Design the piece that ties a moving carriage to its toothed belt. The belt has 3 mm pitch and is 15 mm wide; its teeth are 1.1 mm high, and its back lies 0.75 mm outside the pitch line. Its upper edge runs 3 mm below the carriage's flat underside, and a fixed bed lies 20 mm below that underside. The carriage offers two M3 screws, 20 mm apart along the belt and 5 mm from the pitch line on the toothed side; they reach 7.5 mm below the underside. A loose steel plate, 30 × 15 × 3 mm, lies against the belt's back to spread the grip. The returning belt leaves 14 mm of room on the toothed side. A stalled motor pulls with up to 170 N in either direction. The belt is endless and must go in sideways, without being cut. Yearly need: 900.

Teeth should carry the 170 N, with side pressure only keeping them engaged. The clamp is therefore a 30 mm long block with nine tooth gaps, about 19 N for each tooth.

It is milled from 6061-T6. The gaps are 2.1 mm holes drilled in the solid, and the belt slot is then milled through them. This gives round gaps 1.3 mm deep for 1.1 mm teeth without a special cutter.

The slot is open at the bottom, so the endless belt slips in edge first. A 3 mm roof above it meets the carriage. The block is 18.5 mm high and clears the bed by 1.5 mm.

Two M3 threads, 8.5 mm deep, take the carriage's screws. Two more cross the 3.9 mm outer wall at half the belt's width, 14 mm apart, for set screws that push the loose plate against the belt.

The model, in CadQuery:

```python
"""Belt clamp 3 mm.

x runs along the belt; y = 0 is its pitch line, with the teeth toward -y.
z points up to the carriage, whose underside is at z = 28; the bed's upper face is at z = 8.
"""

import cadquery as cq

PITCH = {3: 0.5, 4: 0.7, 5: 0.8, 6: 1.0, 16: 1.5}
SEAT = 12
GUIDE_H = 16
CARRIAGE_W = SEAT + GUIDE_H
BELT_TOP = 25
BELT_LAND = 0.127
GROOVE_D = 0.7
GROOVE_SUNK = 0.08
CLAMP, CLAMP_GAP, CLAMP_SCREWS, CLAMP_SET_U = (-15, 15, -8, 8.5), 4.6, [(-10, -5), (10, -5)], (-7, 7)
BELT_PITCH = 3
BELT_W = 15
SCREW_M = 3
SCREW_THREAD = 8.5


def drill(d, depth):
    """A pointed drill that reaches down from the origin."""
    return (
        cq.Workplane("XZ")
        .polyline([(0, 0), (d / 2, 0), (d / 2, -depth), (0, -depth - 0.3 * d)])
        .close()
        .revolve(360, (0, 0, 0), (0, 1, 0))
        .val()
    )


def area(x0, x1, y0, y1, z0, z1):
    return cq.Workplane("XY", origin=(x0, y0, z0)).box(x1 - x0, y1 - y0, z1 - z0, centered=False)


clamp_foot = BELT_TOP - BELT_W - 0.5
groove_count = 2 * int((CLAMP[1] - 2) / BELT_PITCH) + 1
groove_y = -(BELT_LAND + GROOVE_SUNK) * BELT_PITCH

clamp = area(*CLAMP, clamp_foot, CARRIAGE_W).edges("|Z").fillet(1)
clamp = clamp.cut(area(*CLAMP[:2], -BELT_LAND * BELT_PITCH, CLAMP_GAP, clamp_foot, BELT_TOP))

# teeth
teeth = (
    cq.Workplane(cq.Plane((0, groove_y, clamp_foot), (1, 0, 0), (0, 0, -1)))
    .rarray(BELT_PITCH, 1, groove_count, 1)
    .eachpoint(drill(GROOVE_D * BELT_PITCH, BELT_TOP - clamp_foot), True)
)
clamp = clamp.cut(teeth)

# carriage
# Blind holes are drilled three pitches past the thread.
top = cq.Workplane("XY", origin=(0, 0, CARRIAGE_W)).pushPoints(CLAMP_SCREWS)
clamp = clamp.cut(top.eachpoint(drill(SCREW_M - PITCH[SCREW_M], SCREW_THREAD + 3 * PITCH[SCREW_M]), True))
clamp = clamp.cut(top.circle(SCREW_M / 2).extrude(-SCREW_THREAD))

# set screws
set_screws = (
    cq.Workplane("XZ", origin=(0, CLAMP[3], BELT_TOP - BELT_W / 2))
    .pushPoints([(u, 0) for u in CLAMP_SET_U])
    .circle(SCREW_M / 2)
    .extrude(CLAMP[3] - CLAMP_GAP)
)
clamp = clamp.cut(set_screws)

result = clamp
```
